This is the outer brick of a stacking 2 x 2 plug for an 8 mm block system, 100,000 a year, pressed by hand onto two studs, 4.8 mm across and 1.8 high, at x -4 and y ±4 from its centre, and offering two like them on top for the next plug, 6.4 mm higher. Inside it, measured up from its lower rim, sits a carrier 12.5 mm wide with its floor from 2.2 to 3.6, rails up to 5.4, a contact bar from x 0.2 to 6.3 that must stand out to 8.4, and barbs 2.6 mm long at x ±3.3 on both sides with their catching faces at 3.4. A flat lead, 5.6 by 1.4, comes in at the -x side on the carrier's floor, passes over a slot there, 3.1 long and 6 wide at x -3.9, and must not pull out.

Studs and clutch need a tough, exact moulding, so it is ABS. The outside is 15.8 mm, which leaves 0.2 mm on the grid.

Walls of 1.55 mm leave a room of 12.7 mm. The pair of studs spans 12.8, so the walls grip them by 0.1 mm. A small flare at the rim lets studs and carrier in.

The 1 mm roof covers only the half with the studs. The other half is open for the contact bar. The studs are hollow, with 1 mm walls, so they don't sink.

Two windows in each side wall, 3 by 1.5 mm, take the carrier's barbs. A notch 6.1 mm wide lets the lead in.

A rib 1 mm thick hangs from the roof into the carrier's slot and folds the lead round itself. It leaves 1.05 mm on each side for a lead of 1.4, which pinches it twice.

The model, in CadQuery:

```python
"""Plug shell. Brick with two studs; the contact bar rises through its roof."""

import math

import cadquery as cq

GRID = 8
STUD_D = 4.8
STUD_H = 1.8
DRAFT = 0.6
GAP = 0.1
EDGE_BREAK = 0.2
CABLE_WAY_W = 6
CORE_D = 1.4
PLUG_W, PLUG_H, PLUG_WALL, PLUG_ROOF = 15.8, 6.4, 1.55, 1  # the walls grip a pair of studs by 0.1
PLUG_WINDOW_X, PLUG_WINDOW_L, PLUG_WINDOW_Z = 3.3, 3, (3.3, 4.8)
BAR_X = 0.2
CARRIER_Z, CARRIER_PLAY = (2.2, 3.6), 0.05
PLUG_NOTCH_Z = CARRIER_Z[1] + CORE_D - GAP
LOOP_X, LOOP_RIB_T, LOOP_RIB_Z = -3.9, 1, 3.3  # a rib of the roof folds the ribbon into a slot in the carrier


def level(z):
    return cq.Workplane("XY", origin=(0, 0, z))


def plug_outside():
    bottom = PLUG_W / 2
    top = bottom - PLUG_H * math.tan(math.radians(DRAFT))
    return (
        cq.Workplane("XZ")
        .polyline([(-bottom, 0), (bottom, 0), (top, PLUG_H), (-top, PLUG_H)])
        .close()
        .extrude(PLUG_W / 2, both=True)
    )


def plug_room():
    room_w = PLUG_W - 2 * PLUG_WALL
    lead_w = PLUG_W - 2 * (PLUG_WALL - EDGE_BREAK)
    room = level(0).rect(room_w, room_w).extrude(PLUG_H, taper=DRAFT)
    # lead-in for the carrier's barbs and the studs below
    lead_in = level(0).rect(lead_w, lead_w).extrude(1, taper=20)
    return room.union(lead_in)


inside, roof = PLUG_W / 2 - PLUG_WALL, PLUG_H - PLUG_ROOF
stud_places = [(-GRID / 2, y) for y in (-GRID / 2, GRID / 2)]

roof_plate = (
    level(roof)
    .box(inside + BAR_X - CARRIER_PLAY, 2 * inside, PLUG_ROOF, centered=(False, True, False))
    .translate((-inside, 0, 0))
)
studs = level(PLUG_H).pushPoints(stud_places).circle(STUD_D / 2).extrude(STUD_H)
stud_holes = level(roof).pushPoints(stud_places).circle(STUD_D / 2 - PLUG_ROOF).extrude(STUD_H)
windows = (
    cq.Workplane("XZ")
    .pushPoints([(x, sum(PLUG_WINDOW_Z) / 2) for x in (-PLUG_WINDOW_X, PLUG_WINDOW_X)])
    .rect(PLUG_WINDOW_L, PLUG_WINDOW_Z[1] - PLUG_WINDOW_Z[0])
    .extrude(PLUG_W, both=True)
)
# the ribbon loops round this rib
rib = (
    level(LOOP_RIB_Z)
    .center(LOOP_X, 0)
    .rect(LOOP_RIB_T, CABLE_WAY_W - 4 * GAP)
    .extrude(roof + STUD_H - LOOP_RIB_Z - PLUG_ROOF)
)
# the ribbon's notch
notch = (
    level(0)
    .center(-PLUG_W / 2, 0)
    .rect(4 * PLUG_WALL, CABLE_WAY_W + GAP)
    .extrude(PLUG_NOTCH_Z, taper=DRAFT)
)

result = (
    plug_outside()
    .cut(plug_room())
    .union(roof_plate)
    .union(studs)
    .cut(stud_holes)
    .edges(">Z")
    .fillet(EDGE_BREAK)
    .cut(windows)
    .union(rib)
    .cut(notch)
)
```
